We need the cross frame that carries the tail ends of a walking robot's two rear hip shafts. One is needed a year.

Datum: y to the robot's right from the spine's middle plane, z up from the frame's base line.

- Spine: 8 mm thick, z 52 to 76. Its top edge may be notched 8 mm deep, and a screw can come up from below.
- Shafts: y ±81, z 82, each in a 16 × 5 mm ball bearing put in from the tail side. The hip pushes a 10.4 mm hub against the inner ring from the front. A retaining ring on the shaft, behind the inner ring, takes that push to the shaft's other bearing.
- Lift cylinders: each hangs on an M6 screwed pin at y ±97.7, z 46, and loads it with 135 N.
- A 10 mm bar on each hip passes through your plane, 27 mm from the shaft. It sweeps from 40° below outward level to 1° above.
- Sensor on each shaft, tail side: M2 screw 11 mm from the shaft.
- Two 6 mm rails pass at y 0, z 85 and 94.
- M12 air coupling: y −20, z 13.

Everything lies in one plane, so this is a flat plate: 6 mm 6061-T6, laser cut, with seats, lap and threads machined afterwards. A single piece needs no tooling that way.

A slot from below, up to z 68, straddles the spine and meets its 8 mm notch. The M3 thread above the slot only keeps the plate home.

The bearing seats are 5 mm deep and open to the tail. That leaves a 1 mm lip in front, with a 13.5 mm hole for the hub.

The main arms are 16 mm wide. Even if the bearing's counterforce is ignored, 135 N × 86 mm on 256 mm³ makes only 45 MPa beside the spine. The weakest section is over the slot, where 13.8 mm of height is left below the rail hole, less the M3 thread: 135 N × 98 mm on 112 mm³ makes about 120 MPa, under half of the alloy's 276 MPa yield.

A straight 12 mm arm from shaft to trunnion would pass the moving bar by 0.4 mm. I bow it inward by 11°, which leaves nearly 5 mm.

A post 13 mm wide takes the rails in 6.4 mm clearance holes, and a 10 mm wide hanger carries the coupling.

CAD program (CadQuery, mm):

```python
"""Inlet bulkhead. Here x and y are the brief's y and z; z = 0 is the plate's middle, and +z points to the tail."""

import math
import cadquery as cq

LEFT, RIGHT = -1, 1
SIDES = (LEFT, RIGHT)
THREAD_PITCH = {2: 0.4, 3: 0.5, 4: 0.7, 5: 0.8, 6: 1.0}
DRILL_POINT = 118
BEARING_PRESS = 0.015
SHAFT_Y, REAR_SHAFT_Z = 81, 82
PLATE, SPINE_T = 6, 8
SPINE_HIGH = (52, 76)  # the spine's bottom and top at this plate
LAP = 8
LAP_PLAY = 0.03
LAP_RELIEF_R = 1.6
ARM, LEG_ARM, BOSS_R, TRUNNION_R, POST = 16, 12, 11, 6, 13
ARM_BOW = 11  # degrees by which a trunnion's arm gives way to the crank
RAIL_D = 6
RAIL_Z = (85, 94)
INLET_Y, INLET_Z, INLET_D = -20, 13, 12
BEARING_D = 16
BEARING_W = 5
BEARING_LIP = 13.5
BEARING_LEAD = 0.3
CRANK_R = 27
LIFT_TILT = 16
TRUNNION_OUT = 26
TRUNNION_DOWN = 30
TRUNNION_THREAD = 6
RING_POT_LUG = 11
REAR_ARM_Z = SPINE_HIGH[1] - 4

# from the shaft, on the right side
tilt = math.radians(LIFT_TILT)
TRUNNION = (
    TRUNNION_OUT * math.cos(tilt) - TRUNNION_DOWN * math.sin(tilt),
    -TRUNNION_OUT * math.sin(tilt) - TRUNNION_DOWN * math.cos(tilt),
)
bow_angle = math.atan2(TRUNNION[1], TRUNNION[0]) - math.radians(ARM_BOW)
BOW = (CRANK_R * math.cos(bow_angle), CRANK_R * math.sin(bow_angle))


def arm(a, b, width):
    """A round-ended bar between two points of the plate."""
    dx, dy = b[0] - a[0], b[1] - a[1]
    middle = ((a[0] + b[0]) / 2, (a[1] + b[1]) / 2, -PLATE / 2)
    plane = cq.Plane(origin=middle, xDir=(dx, dy, 0), normal=(0, 0, 1))
    return cq.Workplane(plane).slot2D(math.hypot(dx, dy) + width, width).extrude(PLATE)


def boss(place):
    return cq.Workplane(origin=(*place, -PLATE / 2)).circle(BOSS_R).extrude(PLATE)


def from_shafts(offset):
    """The places at an offset from the two lift shafts, given for the right side."""
    return [(side * (SHAFT_Y + offset[0]), REAR_SHAFT_Z + offset[1]) for side in SIDES]


shafts, bows, trunnions = from_shafts((0, 0)), from_shafts(BOW), from_shafts(TRUNNION)

# The block that straddles the spine
bottom, top = SPINE_HIGH[0], SPINE_HIGH[1] + 4
plate = (
    cq.Workplane(origin=(0, (bottom + top) / 2, 0))
    .box(3 * SPINE_T, top - bottom, PLATE)
    .edges("|Z")
    .fillet(2)
)

# Two arms from the spine to the bosses of a pair of lift shafts, and on down to the lift cylinders' trunnions
for shaft, bow, trunnion in zip(shafts, bows, trunnions):
    plate = (
        plate.union(arm((0, REAR_ARM_Z), shaft, ARM))
        .union(boss(shaft))
        .union(arm(shaft, bow, 2 * TRUNNION_R))
        .union(arm(bow, trunnion, 2 * TRUNNION_R))
    )

# The rails' post and the inlet's leg
plate = (
    plate.union(arm((0, SPINE_HIGH[1]), (0, RAIL_Z[1]), POST))
    .union(arm((INLET_Y, REAR_ARM_Z), (INLET_Y, INLET_Z), LEG_ARM - 2))
    .union(boss((INLET_Y, INLET_Z)))
)

# The lap slot runs out past the plate's edge, and has a relief for the cutter on each side of its floor
lap_floor = SPINE_HIGH[1] - LAP
lap_width, lap_length = SPINE_T + LAP_PLAY, lap_floor - SPINE_HIGH[0] + 6
lap_slot = (
    cq.Workplane(origin=(0, lap_floor - lap_length / 2, -PLATE / 2))
    .rect(lap_width, lap_length)
    .extrude(PLATE)
)
lap_relief = (
    cq.Workplane(origin=(0, lap_floor - LAP_RELIEF_R, -PLATE / 2))
    .slot2D(lap_width + 2 * LAP_RELIEF_R, 2 * LAP_RELIEF_R)
    .extrude(PLATE)
)
plate = plate.cut(lap_slot).cut(lap_relief)

# The two bearing seats, each with its lead-in
seat_d = BEARING_D - BEARING_PRESS
plate = (
    plate.faces(">Z")
    .workplane(origin=(0, 0, 0))
    .pushPoints(shafts)
    .cboreHole(BEARING_LIP, seat_d, BEARING_W)
)
plate = (
    plate.faces(">Z")
    .edges("%CIRCLE")
    .filter(lambda e: abs(e.radius() - seat_d / 2) < 0.001)
    .chamfer(BEARING_LEAD)
)

# Holes through the plate: lift pot threads, rails, trunnion threads and inlet
lug = RING_POT_LUG / math.hypot(SHAFT_Y, REAR_ARM_Z - REAR_SHAFT_Z)
lift_pot_lugs = from_shafts((-SHAFT_Y * lug, (REAR_ARM_Z - REAR_SHAFT_Z) * lug))
for d, places in (
    (2, lift_pot_lugs),
    (RAIL_D + 0.4, [(0, z) for z in RAIL_Z]),
    (TRUNNION_THREAD, trunnions),
    (INLET_D + 0.2, [(INLET_Y, INLET_Z)]),
):
    plate = plate.faces(">Z").workplane(origin=(0, 0, 0)).pushPoints(places).hole(d)

# The lap's thread, with its pilot and the drill's point
thread_d, thread_depth = 3, 6
core_r = (thread_d - THREAD_PITCH[thread_d]) / 2
deep = thread_depth + 2 * THREAD_PITCH[thread_d]
point = core_r / math.tan(math.radians(DRILL_POINT / 2))
lap_thread = (
    cq.Workplane("XY", origin=(0, lap_floor, 0))
    .polyline([
        (0, -0.2),
        (thread_d / 2, -0.2),
        (thread_d / 2, thread_depth),
        (core_r, thread_depth),
        (core_r, deep),
        (0, deep + point),
    ])
    .close()
    .revolve(360, (0, 0, 0), (0, 1, 0))
)

result = plate.cut(lap_thread)
```
